We need the small gear that sits on a drive motor's shaft in a wheeled home robot. We use 4,000 a year.

Take the motor's mounting face as zero. The shaft is 6 mm across and ends at 21 mm. It has a flat 2.5 mm from its centre, from 9 mm to the end. The gear it drives is acetal, module 1, 48 teeth, 20 degree pressure angle. That gear's teeth lie from 9 to 16 mm, and its axis is 36 mm from the motor shaft. The wheel must turn at half the motor's speed.

Motor screw heads reach out to 5.5 mm, and the road wheel starts at 22 mm. The peak torque on the motor shaft is 0.75 N m, in both directions, at about 190 rpm. It runs indoors with little grease, and a technician must be able to take it off.

Half speed against 48 teeth means 24 teeth, and 24 + 48 teeth at module 1 give the 36 mm centres. The teeth are 7 mm wide, like the gear's.

At 0.75 N m the tooth force is 0.75/0.012 = 63 N. That bends the teeth with 63/(7 x 1 x 0.34) = 26 MPa, which is low for brass. Brass also runs well against acetal and hobs cleanly from turned blanks.

The pinion has to come off again, so an M3 set screw bears on the shaft's flat. It can't go through the teeth. A 13 mm hub carries it beyond them, and leaves 3.5 mm of wall for the thread. The screw sits 9.2 mm from the inner face, 0.7 mm clear of the teeth. The hub ends at 12 mm, flush with the shaft and 1 mm short of the wheel.

The bore is 6.02 mm, for a close fit. The teeth are thinned by 0.08 mm for backlash.

The model, in build123d:

```python
"""Wheel pinion. z = 0 is its inner face, 9 mm out from the motor's mounting face; z runs toward the shaft's end."""

import math
from build123d import *

M3 = 3
REAMED = 0.02
PINION_BACKLASH = 0.08
WHEEL_MODULE = 1
WHEEL_PINION = 24
GEAR_W = 7
WHEEL_PINION_HUB, WHEEL_PINION_SCREW = (13, 12), 9.2  # diameter and end, and place of the set screw, from the pinion's inner face
MOTOR37_SHAFT = 6


def facing(x, y, z, side):
    """A place whose z axis points along -y (side -1) or +y (side +1)."""
    return Pos(x, y, z) * Rot(-90 * side, 0, 0)


def polar(r, degrees):
    return r * math.cos(math.radians(degrees)), r * math.sin(math.radians(degrees))


def rod(d, z_from, z_to):
    return Solid.make_cylinder(d / 2, z_to - z_from, Plane.XY.offset(z_from))


def gear_outline(module, teeth, backlash):
    """Involute teeth of 20 degrees, one of them on +x."""
    pitch, angle = module * teeth / 2, math.radians(20)
    base, tip, root = pitch * math.cos(angle), pitch + module, pitch - 1.25 * module
    involute = lambda r: math.tan(a := math.acos(min(base / r, 1))) - a
    half = lambda r: math.degrees((math.pi * module / 2 - backlash) / (2 * pitch) + involute(pitch) - involute(r))
    start, edges = max(base, root), []
    for k in range(teeth):
        at = lambda r, way, k=k: polar(r, 360 * k / teeth + way * half(r))
        flank = (start, (start + 2 * pitch + tip) / 4, tip)
        edges += [Edge.make_three_point_arc(*[at(r, way) for r in flank]) for way in (-1, 1)]
        edges += [Edge.make_line(at(root, way), at(start, way)) for way in (-1, 1) if start > root]
        edges += [Edge.make_line(at(tip, -1), at(tip, 1)), Edge.make_line(at(root, 1), at(root, -1, k + 1))]
    return Face(Wire(edges))


module = WHEEL_MODULE
teeth = WHEEL_PINION
width = GEAR_W
hub = WHEEL_PINION_HUB
screw = WHEEL_PINION_SCREW
shaft = MOTOR37_SHAFT

with BuildPart() as gear:
    extrude(gear_outline(module, teeth, PINION_BACKLASH * module), width, (0, 0, 1))
    add(rod(hub[0], *sorted((width / 2, hub[1]))))
    add([rod(shaft + REAMED, -20, 20), facing(0, 0, screw, 1) * rod(M3, 0, hub[0] / 2 + 1)], mode=Mode.SUBTRACT)

result = gear.part
```
